A waiter robot's right arm is a bent steel tube dressed in two shells. Design the shell on the body's side.

Datum: the corner where the upright and forward tube axes cross. The shells meet in the tube's middle plane.

- Tube: 25 mm diameter, bent at 50 mm radius, running up past the shell's top and 320 mm forward.
- Two steel studs of 12 mm diameter stick out toward the body, 210 and 300 mm forward, level with the tube. Their ends lie 35 mm from the middle plane and carry the tray's bracket. The shell mustn't touch that bracket.
- A tray plate lies 24.5 mm above the forward axis, from 149 mm forward on.
- A shoulder cap's lower edge is 261 mm up. Close the view to it without touching.
- The shell is glued to a plastic rib on the upright tube, 223 to 233 mm up, and to strips that bridge both seams to the other shell.
- It should read as a sleeve and a flat hand, reaching 400 to 450 mm forward.
- It bears no tray load. Painted, wiped daily, 300 a year.

The steel carries the tray, so this is purely a skin. I vacuum-form it from ABS with a 3 mm wall, trim it and paint it.

Splitting the arm in the tube's plane lets one shell follow the whole elbow without an undercut. The rounded section leans in by 2° to leave the form. It stands about 31 mm out at the upper arm and 28 mm at the forearm, so the stud ends stay proud and the bracket clears the skin.

The forearm flattens toward the hand while its centre line rises, which keeps the top just under the tray plate. The fingertips end 427 mm forward. The shell's top stops 0.3 mm below the cap's edge.

Two 12.5 mm holes pass the 12 mm studs with 0.25 mm all round, enough for a formed part that is drilled in a jig.

The model, in FreeCAD:

```python
"""Right arm inner. x = 0 is the tube's middle plane, with the body toward +x; forward is -y; z is measured from the floor, so the brief's datum lies at (0, 0, 767)."""

import math
import FreeCAD as App
import Part
from FreeCAD import Vector

SHOULDER_Z = 1074
TUBE_R = 50
FOREARM_Z = 767
SLEEVE_D = 12
SLEEVE_Y = (-210, -300)
WALL = 3
SEAM = 0.08
DRAFT = 2
CAP_DROP = 46
LIMB_TOP = SHOULDER_Z - CAP_DROP - 0.3
LIMB_ROWS = [  # y, z, slant of the section, half width, half thickness
    (0, 1050, 0, 31, 34), (0, 990, 0, 31, 34), (0, 920, 0, 31, 33), (0, 855, 0, 30, 32), (-2, 808, 12, 30, 32), (-16, 775, 45, 30, 33), (-48, 762, 78, 30, 30),
    (-100, 761, 90, 30, 29), (-170, 763, 90, 29, 27), (-240, 766, 90, 28, 24), (-310, 768, 90, 28, 22), (-355, 774, 90, 31, 16), (-390, 778, 90, 31, 12),
    (-413, 779, 90, 25, 10), (-423, 779, 90, 16, 8), (-427, 779, 90, 8, 5),
]


def fair(rows, along):
    """A natural cubic spline through rows: the row at any share 0..1 of the run. along: the columns that the run is measured in."""
    steps = [math.dist([a[k] for k in along], [b[k] for k in along]) for a, b in zip(rows, rows[1:])]
    bends = []
    for column in zip(*rows):
        lead, rest = [0], [0]
        for k in range(1, len(steps)):
            pivot = 2 * (steps[k - 1] + steps[k]) - steps[k - 1] * lead[-1]
            kink = (column[k + 1] - column[k]) / steps[k] - (column[k] - column[k - 1]) / steps[k - 1]
            lead.append(steps[k] / pivot)
            rest.append((6 * kink - steps[k - 1] * rest[-1]) / pivot)
        bend = [0]
        for p, q in zip(lead[::-1], rest[::-1]):
            bend.append(q - p * bend[-1])
        bends.append(bend[::-1])

    def row(share):
        run, k = share * sum(steps), 0
        while k < len(steps) - 1 and run > steps[k]:
            run, k = run - steps[k], k + 1
        t = run / steps[k]
        return [a * (1 - t) + b * t + (((1 - t) ** 3 - 1 + t) * m[k] + (t**3 - t) * m[k + 1]) * steps[k] ** 2 / 6 for a, b, m in zip(rows[k], rows[k + 1], bends)]
    return row


def oval(angle, fullness):
    """A point of the unit superellipse: 2 is a circle, 4 a rounded square."""
    c, s = math.cos(math.radians(angle)), math.sin(math.radians(angle))
    r = (abs(c) ** fullness + abs(s) ** fullness) ** (-1 / fullness)
    return c * r, s * r


def half_oval(angle, half_width, depth, fullness):
    """Across and out from the seam, on a half section that leans in by DRAFT. Below 0 and above 180 degrees it runs on straight."""
    beyond = max(-angle, angle - 180, 0)
    u, v = oval(min(max(angle, 0), 180), fullness)
    out = depth * (v - math.radians(beyond))
    return u * (half_width - math.tan(math.radians(DRAFT)) * out), out


LIMB_ROW = fair(LIMB_ROWS, (0, 1, 3))


def limb_point(share, angle):
    y, z, slant, half_width, half_thick = LIMB_ROW(share)
    across, out = half_oval(angle, half_thick, half_width, 2.3)
    slant = math.radians(slant)
    return Vector(out, y + across * math.cos(slant), z - across * math.sin(slant))


def on_skin(point, share, angle, inset=0.0):
    """A point of a skin, moved inward by inset."""
    normal = (point(share, angle + 0.05) - point(share, angle - 0.05)).cross(point(share + 1e-4, angle) - point(share - 1e-4, angle)).normalize()
    return point(share, angle) - normal * inset


def skin(point, shares, inset=0.0):
    """A solid lofted through sections of a skin, inset from it: a half that runs on past its seam."""
    angles = [7.5 * k for k in range(-2, 27)]
    sections = []
    for share in shares:
        points = [on_skin(point, share, a, inset) for a in angles]
        if share in (shares[0], shares[-1]):  # the end sections are flat
            way = (point(share, 90) - point(share, 0)).cross(point(share, 180) - point(share, 0)).normalize()
            level = sum(p.dot(way) for p in points) / len(points)
            points = [p + way * (level - p.dot(way)) for p in points]
        curve = Part.BSplineCurve()
        curve.interpolate(Points=points, Parameters=[float(k) for k in range(len(points))])
        sections.append(Part.Wire([curve.toShape(), Part.LineSegment(points[-1], points[0]).toShape()]))
    return Part.makeLoft(sections, True, False, False, 8)


def spread(first, last, count):
    return [first + (last - first) * k / (count - 1) for k in range(count)]


def limb_form(inset):
    """The half of an arm toward +x, about the arm's middle plane."""
    shares = spread(0, 0.94, 40) + spread(0.95, 1, 8)
    return skin(limb_point, shares, inset)


SLEEVE_HOLES = [(y, SLEEVE_D + 0.5) for y in SLEEVE_Y]

half = limb_form(0)
half = half.common(Part.makeBox(999 - SEAM, 1998, LIMB_TOP, Vector(SEAM, -999, 0)))
half = half.cut(limb_form(WALL))
for y, d in SLEEVE_HOLES:
    half = half.cut(Part.makeCylinder(d / 2, TUBE_R, Vector(0, y, FOREARM_Z), Vector(1, 0, 0)))

result = half
Part.show(result)
```
